A plastic lid closes an electronics box on a spray robot, and the joint must keep out metal dust and water jets. The lid measures 104 x 108 mm with R8 corners; its rim is 3 mm thick, and four M4 screws stand at ±45, ±47 mm from its middle. It closes on a flat milled aluminium face, 1 mm away when screwed down. Between the two stands a circuit board of 84 x 74 mm, centred, which the seal must not touch. The box is opened for service now and then. 400 a year.

Four small screws some 90 mm apart can't press a plastic rim hard or evenly, so the seal has to be soft. Closed-cell nitrile foam, 1.5 mm thick, is squeezed by a third in the 1 mm gap and makes good for a rim that bows between the screws. Nothing hard stops the lid at 1 mm, and a screw drawn tight would crush the foam flat beside it. So each screw is turned only 0.7 of a turn past first touch, which is 0.5 mm at M4's pitch of 0.7 mm, and thread locker holds it there. A small drop goes into the tapped hole, not on the screw, as wet locker can crack the lid's plastic. The gasket is cut from sheet by water jet, which needs no tool. A laser won't do: most nitrile foam is blended with PVC, which gives off hydrogen chloride when it burns.

The outside follows the lid. The window is 92 x 96 mm, which leaves a strip 6 mm wide, twice the rim's thickness, so the rim stays on it if the gasket lies a little askew. It also clears the board by 4 mm at the nearest sides, and by 3 mm at the board's corners, where the window is rounded. The window's corners have R16, which keeps foam all round the 4.5 mm screw holes, with about 3 mm between hole and window. The seal therefore passes inside the screws, and water that creeps down a thread stays out.

The part in CadQuery (millimetres):

```python
"""Lid gasket."""

import cadquery as cq


def grid(dx, dy, x=0, y=0):
    return [(x + i * dx / 2, y + j * dy / 2) for i, j in ((-1, -1), (1, -1), (1, 1), (-1, 1))]


CLEAR = {3: 3.4, 4: 4.5, 5: 5.5, 6: 6.6, 8: 9, 10: 11, 12: 13.5, 16: 17.5, 20: 22}


def oblong(x0, x1, y0, y1, r):
    return (
        cq.Sketch()
        .push([((x0 + x1) / 2, (y0 + y1) / 2)])
        .rect(x1 - x0, y1 - y0)
        .reset()
        .vertices()
        .fillet(r)
    )


FOAM_T = 1.5
LID = oblong(-52, 52, -54, 54, 8)
LID_SCREWS = grid(90, 94)
LID_WINDOW = oblong(-46, 46, -48, 48, 16)  # in its gasket

window = cq.Workplane("XY").placeSketch(LID_WINDOW).extrude(FOAM_T)

result = (
    cq.Workplane("XY")
    .placeSketch(LID)
    .extrude(FOAM_T)
    .cut(window)
    .faces(">Z")
    .workplane(origin=(0, 0, 0))
    .pushPoints(LID_SCREWS)
    .hole(CLEAR[4])
)
```
